We need the top cover of a toy quadcopter's body. Take the body's centre as datum, z = 0 at the seam with the lower half, and x along each of four equal arms.

The rim matches the lower half: 12 mm radius round x 110, 14.4 mm wide at x 82. Screws come up from below, 1.7 x 6 at x 52.5 and 88, heads at z -2.6, and 1.4 x 8 at (99, ±6.6), heads at z -5. What they bite in lands at z -1.5 at x 52.5, in a 3.8 mm socket of the lower half; at z -0.3 at x 88, on a lug of the motor's carrier; and at z -1 at (99, ±6.6), on 3 mm posts of the lower half. Each motor, 8 mm across, stands at x 98.45 up to z 14.1, leads on top, and gives off about 2 W. A bearing tube of 5.8 mm rises at x 110 to z 11.5; its ribs push up with 0.45 N at z 10.1. A web 1 mm thick joins it to the motor's seat, up to z 9.4. A 1.4 x 6 screw at x 117.5 goes down into a guard's tongue lying from z 0 to -2.7. Propeller blades sweep above z 17.

The mould has no side slides. Quantity: 100,000 a year.

Heat and height settle this cover. Each motor needs air, but its top is only 2.9 mm below the blades.

A tower over the motor ends at z 16.2. With a 1.1 mm wall that leaves 1 mm above the can for its leads. A lower turret surrounds the bearing tube. Its roof takes the lift at z 10.1, and a tapered hole in it guides the tube's end as the shell closes.

The shell is injection moulded in ABS. With no side slides, every opening must be open upward. The six slots in the tower and three in the turret therefore run out through the shoulders, and the slanted vents in the arms' flanks are cut along z.

Bosses of 3.6 mm at x 52.5 and 88 have tapered pilot holes for thread-forming screws. The guard's screw sits in a well with its seat at z 3.3, so its 6 mm length ends level with the tongue's underside.

The model, in build123d:

```python
"""Upper shell."""

import math
from functools import cache
from itertools import accumulate
from build123d import *

ARM = 110  # centre to rotor axis
WALL = 1.1
DRAFT = 1
FIT = 0.1  # play of a located moulding, a side
LEAD_IN = 0.35
POD_R, POD_CROWN_R, POD_KEEL_R = 12, 8.4, 11.2
CROWN = [(2, 12), (31, 10.1), (55, 7.3), (80, 5.2), (92, 5.3), (104, 6), (130, 6.1)]
KEEL = [(2, -9), (26, -8.7), (45, -7.2), (62, -5.6), (80, -5), (97, -6.5), (108, -6.8), (130, -6.8)]
PLAN = [((19.5, 19.5), (9.5, 9.5), (13, 13)), ((26, 14.8), (17, 5.6), (21, 8.4)), ((36, 11.6), (31, 3.6), (34, 5.4)),
        ((50, 9.3), (48, 2.6), (49, 4.4)), ((66, 7.8), (65, 2.2), (66, 4)), ((82, 7.2), (82, 2.2), (82, 4)),
        ((91, 7.8), (91.5, 3.2), (91, 5.4)), ((98, 9.6), (98.5, 4.8), (98, 8.2)), ((104, 11.3), (104.5, 7.1), (104, 10.4))]
FLANK = [(0, 0), (0.06, 0.45), (0.45, 0.82), (1, 1)]  # Bezier section of a flank from rim to edge: (inward, upward)
CARRIER_Z = -1.5
WEB_TOP = 9.4
TUBE_D = 5.8
LUG_H = 1.2
TURRET = [(5.7, 3), (5.3, 9.6), (4.1, 11.2)]
TOWER = [(6.9, 2), (6.6, 11), (6.15, 11.6), (6, 14.7), (4.7, 16.2)]
TOWER_X, BRIDGE_W = 98, 5
TURRET_SLOTS, TOWER_SLOTS, SLOT_W, SLOT_Z = (0, 65, -65), (65, 110, 157, -65, -110, -157), 1.1, 6.6
POD_VENTS, POD_VENT_R, POD_VENT_L, POD_VENT_W = (68, -68), 7.8, 4.6, 2.3
POD_SLITS, POD_SLIT_R, POD_SLIT_W, POD_SLIT_Z = (102, 124, -102, -124), 8.2, 1.3, 3
VENTS, VENT_W, VENT_Z, VENT_LEAN = [(42, 7.1), (46.7, 6.6), (51.4, 6.2), (56.1, 5.9)], 1.9, 1.8, 0.6
NECK_VENTS, NECK_VENT_W, NECK_VENT_Z, NECK_VENT_LEAN = [(79.7, 4.6), (82.9, 4.2), (86.1, 3.9)], 1.4, 1.9, -0.5
PANEL, PANEL_Z, PANEL_DEPTH = [(36.5, 13), (43.5, 6), (61, 4.7), (58.5, 13)], 1.1, 0.2
SHELL_SCREW = (1.7, 6)
POD_SCREW = (1.4, 8)
GUARD_SCREW = (1.4, 6)
PILOT, CLEAR = 0.78, 0.2  # pilot hole as a share of d; play in a clearance hole
BOSS_D = 3.6
ARM_SCREW_X, NECK_SCREW_X = 52.5, 88
POD_POST = (99, 6.6)
POD_POST_D = 3
POD_POST_TOP = -1
POD_WELL_Z = -5
TONGUE_H = 2.7
GUARD_SCREW_X, GUARD_SEAT_Z, GUARD_WELL = 7.5, GUARD_SCREW[1] - TONGUE_H, (5, 3.2)
UNDER = (Align.CENTER, Align.CENTER, Align.MAX)


def polar(r, angle):
    return r * math.cos(math.radians(angle)), r * math.sin(math.radians(angle))


def level(z):
    return Plane.XY.offset(z)


def pin(d, root, tip, draft=DRAFT):
    """A boss or core pin on z, d across at its root and narrowing toward its tip."""
    way, length = math.copysign(1, tip - root), abs(tip - root)
    return Solid.make_cone(d / 2, d / 2 - length * math.tan(math.radians(draft)), length, Plane((0, 0, root), z_dir=(0, 0, way)))


def pilot(screw, mouth, floor):
    """The cored hole for a thread-forming screw."""
    return pin(PILOT * screw[0] + 0.05, mouth, floor, 0.6)


def rib(length, width, root, tip, draft=0.5):
    """A drafted block on z, length along x at its root."""
    lean = 2 * abs(tip - root) * math.tan(math.radians(draft))
    return Solid.make_loft([Wire.make_rect(length, width, level(root)), Wire.make_rect(length - lean, width - lean, level(tip))], ruled=True)


def turned(points):
    """The outline (radius, z) revolved about z."""
    with BuildPart() as part:
        with BuildSketch(Plane.XZ):
            Polygon(*points, align=None)
        revolve(axis=Axis.Z)
    return part.part


@cache
def meridian(rows):
    return Edge.make_spline([Vector(r, 0, z) for r, z in rows])


def height(rows, r):
    """The z of a dome or dish at radius r."""
    return meridian(tuple(rows)).closest_points(Edge.make_line((r, 0, -50), (r, 0, 50)))[0].Z


def flank(side, inset):
    """The hull's side round one arm, from waist to waist; side 1 is above the seam."""
    dome = CROWN if side > 0 else KEEL
    round_pod = [[(ARM + x, y) for x, y in (polar(r, a) for r in (POD_R, POD_CROWN_R, POD_KEEL_R))] for a in (90, 60, 30, 0)]
    half = [(Vector(*rim), Vector(*edges[side < 0], height(dome, math.hypot(*edges[side < 0])))) for rim, *edges in PLAN + round_pod]
    half = [[Vector(p.Y, p.X, p.Z) for p in pair] for pair in half[3:0:-1]] + half  # it runs on into the next arm, so the waist is smooth
    stations = [[Vector(p.X, -p.Y, p.Z) for p in pair] for pair in half] + half[-2::-1]
    run = [0, *accumulate((a + b - c - d).length / 2 for (a, b), (c, d) in zip(stations, stations[1:]))]

    def contour(t):
        inward, upward = (sum(math.comb(3, k) * t ** k * (1 - t) ** (3 - k) * p[i] for k, p in enumerate(FLANK)) for i in (0, 1))
        return [Vector(p.X + inward * (q.X - p.X), p.Y + inward * (q.Y - p.Y), upward * q.Z) for p, q in stations]

    rings = []
    for t in (-0.25, 0, 0.25, 0.5, 0.75, 1, 1.25):
        points = contour(t)
        along = [(b - a) / (b - a).length ** 2 + (c - b) / (c - b).length ** 2 for a, b, c in zip(points, points[1:], points[2:])]
        points = [p - u.cross(q - p).normalized() * side * inset for p, q, u in zip(points[1:], contour(t + 0.01)[1:], along)]
        rings.append(Wire([Edge.make_spline(points, parameters=run[1:-1])]))
    return Shell.make_loft(rings).face()


@cache
def skin(side, inset=0):
    """A quarter of the hull, above or below the seam: a shallow dome trimmed by the flank. With inset: what lies so far inside it."""
    dome, past = CROWN if side > 0 else KEEL, -0.5 * side * bool(inset)
    with BuildPart() as blank:
        with BuildSketch(Plane.XZ.rotated((0, 0, -45))):
            with BuildLine():
                top = Spline([(r, z - side * inset) for r, z in dome], tangents=[(1, 0), (1, 0)])
                Polyline(top @ 1, (dome[-1][0], past), (0, past), (0, (top @ 0).Y), top @ 0)
            make_face()
        revolve(axis=Axis.Z, revolution_arc=90)
    return min(blank.solid().split(flank(side, inset), keep=Keep.ALL), key=lambda s: s.volume)


def four_arms(quarter):
    """A whole shell from its quarter on +x, mirrored from arm to arm."""
    pair = [quarter, quarter.mirror(Plane.XZ.rotated((0, 0, 45)))]
    faces = [f for q in pair + [p.rotate(Axis.Z, 180) for p in pair] for f in q.faces()]
    on_cut = lambda f: f.geom_type == GeomType.PLANE and all(abs(abs(v.X) - abs(v.Y)) < 1e-3 for v in [*f.vertices(), f.center()]) and abs(f.normal_at().Z) < 1e-6
    return Solid(Shell([f for f in faces if not on_cut(f)]))


def cap(rows, inset):
    """A turret or tower with a rounded shoulder, or the room so far inside it."""
    foot, top = rows[0][1] - 2 * inset, rows[-1][1] - inset
    side = [(rows[0][0] - inset, foot), *((r - inset, z - inset / 2) for r, z in rows[1:-1])]
    with BuildPart() as part:
        with BuildSketch(Plane.XZ):
            with BuildLine():
                wall = Polyline((0, top), (0, foot), *side)
                shoulder = RadiusArc(side[-1], (rows[-1][0] - inset / 2, top), -2.2 + inset)
                Line(shoulder @ 1, wall @ 0)
            make_face()
        revolve(axis=Axis.Z)
    return part.part


@cache
def upper_body(inset=0):
    """A quarter of the upper skin with its turret and tower."""
    with BuildPart() as body:
        with Locations((ARM, 0)):
            add(cap(TURRET, inset), rotation=(0, 0, 180))
        with Locations((TOWER_X, 0)):
            add(cap(TOWER, inset))
        with Locations(((ARM + TOWER_X) / 2, 0)):
            add(rib(5, BRIDGE_W - 2 * inset, 3.5 - 2 * inset, WEB_TOP + WALL - inset, 2))
        add(skin(1, inset))
    return body.part


@cache
def upper_openings():
    """Vents, slots and the guard screw's well of one arm, all open upward."""
    with BuildPart() as cuts:
        for rows, width, foot, lean in ((VENTS, VENT_W, VENT_Z, VENT_LEAN), (NECK_VENTS, NECK_VENT_W, NECK_VENT_Z, NECK_VENT_LEAN)):
            with BuildSketch(level(foot)):
                for x, y in rows:
                    low, high = x - 1.5 * lean, x + 2.5 * lean
                    Polygon((low - width / 2, y + 4), (high - width / 2, y), (high + width / 2, y), (low + width / 2, y + 4), align=None)
                mirror(about=Plane.XZ)
            extrude(amount=10, taper=-DRAFT)
        with BuildSketch(level(2.5)):
            with Locations([Pos(ARM, 0) * Rot(0, 0, a) * Pos(POD_VENT_R, 0) for a in POD_VENTS]):
                SlotOverall(POD_VENT_L, POD_VENT_W, rotation=90)
        extrude(amount=5, taper=-DRAFT)
        with Locations([Pos(ARM, 0) * Rot(0, 0, a) * Pos(POD_SLIT_R + 3, 0) for a in POD_SLITS]):
            add(rib(6, POD_SLIT_W, POD_SLIT_Z, 7.5, -DRAFT))
        for x, angles, inner in ((ARM, TURRET_SLOTS, 3.9), (TOWER_X, TOWER_SLOTS, 3.9)):
            with Locations([Pos(x, 0) * Rot(0, 0, a) * Pos(inner + 1.7, 0) for a in angles]):
                add(rib(3.4, SLOT_W, SLOT_Z, 17, -0.6))
        with BuildSketch(level(GUARD_SEAT_Z)):
            with Locations((ARM + GUARD_SCREW_X, 0)):
                SlotOverall(*GUARD_WELL, rotation=90)
        extrude(amount=SLOT_Z - FIT - GUARD_SEAT_Z, taper=-DRAFT)
    return cuts.part


@cache
def upper_quarter():
    post_x, post_y = POD_POST
    with BuildPart() as bosses:
        with Locations(POD_POST):
            add(pin(POD_POST_D, POD_POST_TOP, TOWER[2][1], -0.6))
        with Locations((post_x, post_y + 2.5)):
            add(rib(0.9, 3, 0, 6, -0.6))
        mirror(about=Plane.XZ)
        for x, foot in ((ARM_SCREW_X, CARRIER_Z), (NECK_SCREW_X, CARRIER_Z + LUG_H)):
            with Locations((x, 0)):
                add(pin(BOSS_D, foot, 10, -DRAFT))
        with BuildSketch(level(GUARD_SEAT_Z - WALL)):
            with Locations((ARM + GUARD_SCREW_X, 0)):
                SlotOverall(*(size + 1.8 for size in GUARD_WELL), rotation=90)
        extrude(amount=5, taper=-DRAFT)
        with Locations((ARM + GUARD_SCREW_X, 0)):
            add([pin(BOSS_D, 0, GUARD_SEAT_Z, -DRAFT), Pos(1.4, 0) * rib(7.4, 0.9, 0, GUARD_SEAT_Z, -DRAFT)])
        add(upper_body(WALL / 2) + Box(2 * ARM, 2 * POD_R, 5, align=UNDER, mode=Mode.PRIVATE), mode=Mode.INTERSECT)
    with BuildPart() as holes:
        with BuildSketch(level(PANEL_Z)):
            Polygon(*PANEL, align=None)
            mirror(about=Plane.XZ)
        extrude(amount=10, taper=-DRAFT)
        add(skin(1, PANEL_DEPTH), mode=Mode.SUBTRACT)
        for x in (ARM_SCREW_X, NECK_SCREW_X):
            with Locations((x, 0)):
                add(pilot(SHELL_SCREW, CARRIER_Z, height(CROWN, x) - WALL))
        with Locations(POD_POST, (post_x, -post_y)):
            add(pilot(POD_SCREW, POD_POST_TOP, POD_WELL_Z + POD_SCREW[1] + 0.6))
        roof, tube = TURRET[-1][1] - WALL, TUBE_D / 2
        with Locations((ARM, 0)):
            add(turned([(0, roof - FIT), (tube + LEAD_IN + FIT, roof - FIT), (tube, roof + LEAD_IN), (tube, roof + 2), (0, roof + 2)]))
        with Locations((ARM + GUARD_SCREW_X, 0)):
            Cylinder((GUARD_SCREW[0] + CLEAR) / 2, 2 * GUARD_SEAT_Z + 1)
    with BuildPart() as shell:
        add(upper_body())
        add(upper_body(WALL), mode=Mode.SUBTRACT)
        add(bosses.part)
        add(holes.part, mode=Mode.SUBTRACT)
        add(upper_openings(), mode=Mode.SUBTRACT)
    return shell.solid()


with BuildPart() as shell:
    add(four_arms(upper_quarter()))

result = shell.part
```
